- Each leg of a field rover swings in an open bay between two upright plates. This part closes the bay's inner end, so that ash thrown up by the wheel stays out of the body.
- Datum: the rover's centreline (y) and the ground (z).
- The two plates face each other 130 mm apart. Each has 5.5 mm holes at y 318, z 300 and 490.
- The plates have large openings into the body that end at y 302; the wall must stand outboard of them.
- Cable sockets in the bay reach in to y 332.5, and the head of an M12 screw on one plate, at z 284, to y 325.3.
- Below, the belly plate's upper face lies at z 268. Above, the bay's roof is at z 528.
- Load: thrown grit and small stones only.
- Wet ash, outdoors.
- Four a year.

The wall has to fill a 130 mm gap and be held through holes in the plates on both sides. The simplest piece for that is a length of flat bar with threads in its edges: no brackets and no folds.

I take 6061-T6 bar, 10 mm thick. An M5 thread in the edge then keeps 2.5 mm of metal on each side. Centred on the holes, the wall spans y 313 to 323. That is 11 mm outboard of the plates' openings and 9.5 mm short of the sockets; the M12 screw's head clears it by 2.3 mm.

It is sawn to 130 mm, the exact gap, so that the screws pull the plates onto it and the joint closes. The height is 259.5 mm: the foot meets the belly plate and the top stays 0.5 mm below the roof, so the wall can be slid in after the roof is fitted. Left open, that gap would be a slit 130 mm long, and fine ash would get through it into the body. So a bead of neutral-cure silicone closes it over its whole length, laid on degreased metal in the corner of wall and roof once the wall is screwed in and before the leg is fitted. The joint at the foot gets the same once the belly plate is screwed on. To take the wall out, both beads are cut first. Each edge has two M5 threads, 12 mm deep. Aluminium needs no coating here.

The model, in FreeCAD:

```python
"""Bay wall. Keeps the dust of the leg's bay out of the body.

Here x is the rover's y, from its centreline; y runs from plate to plate, from the middle of the bay; z is the height above the ground.
The gap under the roof and the joint at the foot are sealed with silicone at assembly.
"""

import FreeCAD as App
import Part
from FreeCAD import Vector

DECK_Z = 570
BELLY_Z = 265
SHEET, BELLY_T, SEAM = 2, 3, 0.5
BAY = 130
PROFILE = 40
FRAME_TOP = DECK_Z - SHEET
FRAME_LOW = BELLY_Z + BELLY_T
ROOF_Z = FRAME_TOP - PROFILE
WALL_Y, WALL_T, WALL_SCREW_Z = 318, 10, (300, 490)
PITCH = {3: 0.5, 4: 0.7, 5: 0.8, 6: 1, 8: 1.25, 10: 1.5, 12: 1.75, 16: 1.5, 17: 1, 20: 1.5, 22: 1}
Y = Vector(0, 1, 0)
BOTH = (-1, 1)


def drill(shape, places, d, depth):
    """Holes that enter at each place, against its z."""
    for origin, z in places:
        shape = shape.cut(Part.makeCylinder(d / 2, depth, origin, z * -1))
    return shape


def tap(shape, places, d, depth):
    """Blind tapped holes; the core hole goes three pitches deeper."""
    shape = drill(shape, places, d, depth)
    return drill(shape, places, round(d - PITCH[d] + 0.01, 1), depth + 3 * PITCH[d])


WALL_SCREWS = [(WALL_Y, z) for z in WALL_SCREW_Z]

wall = Part.makeBox(WALL_T, BAY, ROOF_Z - SEAM - FRAME_LOW, Vector(WALL_Y - WALL_T / 2, -BAY / 2, FRAME_LOW))
wall = tap(wall, [(Vector(y, side * BAY / 2, z), Y * side) for y, z in WALL_SCREWS for side in BOTH], 5, 12)

result = wall
Part.show(result)
```
